- The part carries the motor that turns a robot's forearm through a toothed belt, and lets a fitter set the belt's tension.
- Datum: the motor's axis; +y points to the driven pulley.
- Motor: 60 mm square flange, 7 mm thick, with a 50 mm pilot 3 mm high. Four M5 × 12 screws on a 70 mm circle, at 45°, come from the motor's side.
- Wall behind it: flat, with M5 threads at (±41, ±20) mm and a 54 mm window for the motor's pulley. Its milled face ends below at y = −35.86 mm, where the casting stands at least 2 mm proud.
- The wire feeder's foot begins at y = 37 mm.
- Adjustment: 2 mm either way along y.
- Belt pull: up to 200 N from the drive, reversing, besides its tension.
- Workshop dust. 100 a year.

This is a flat adapter, so it is laser-cut from 6.35 mm S235. Only the pilot bore and the motor's threads are milled, in one set-up, so the motor sits true to its screws.

The thickness comes from the threads: the M5 × 12 screws have 5 mm left after the motor's flange, and the plate holds all of it.

Four slots, 5.5 mm wide with 4 mm of travel along y, take the wall's screws. Moving the motor by 2 mm changes the belt's path by about 4 mm. Once tight, the four screws hold by friction far above 200 N, so no jack screw is needed.

The plate is 102 mm wide, which puts the slots' centres 11 mm outside the motor's flange, where a straight key reaches them. It is 66 mm high: at the end of its travel the upper edge stands at 35 mm, 2 mm short of the feeder's foot.

The lower edge sets that height. At the other end of the travel, the way that tightens the belt, it stands at −35 mm, 0.86 mm short of the casting. A plate 68 mm high would have to reach −36 mm, 0.14 mm past the end of the wall's milled face, so it would meet the casting after 1.86 mm.

The model, in CadQuery:

```python
"""Roll slide."""

import cadquery as cq

CLEAR = {3: 3.4, 4: 4.5, 5: 5.5, 6: 6.6, 8: 9, 10: 11, 12: 13.5}  # ISO 273 clearance holes


def corners(x, y):
    return [(x, y), (-x, y), (-x, -y), (x, -y)]


PILOT = 50
PILOT_LEAD = 0.5
PCD = 70
BOLT = 5

SLIDE_T = 6.35
ROLL_SLIDE_BOLTS = corners(41, 20)
ROLL_SLIDE = (102, 66)  # the height keeps the lower edge on the wall's milled face over the whole travel
SLIDE_TRAVEL = 4

slide = (
    cq.Workplane("XY")
    .box(*ROLL_SLIDE, SLIDE_T, centered=(True, True, False))
    .edges("|Z")
    .fillet(4)
)

# pilot of the motor
slide = (
    slide.faces(">Z")
    .workplane(origin=(0, 0, SLIDE_T))
    .cskHole(PILOT, PILOT + 2 * PILOT_LEAD, 90)
)

# motor screws
slide = (
    slide.faces(">Z")
    .workplane(origin=(0, 0, SLIDE_T))
    .polarArray(PCD / 2, 45, 360, 4)
    .hole(BOLT)
)

# slots for the slide's own screws
slide = (
    slide.faces(">Z")
    .workplane(origin=(0, 0, SLIDE_T))
    .pushPoints(ROLL_SLIDE_BOLTS)
    .slot2D(SLIDE_TRAVEL + CLEAR[5], CLEAR[5], 90)
    .cutThruAll()
)

result = slide
```
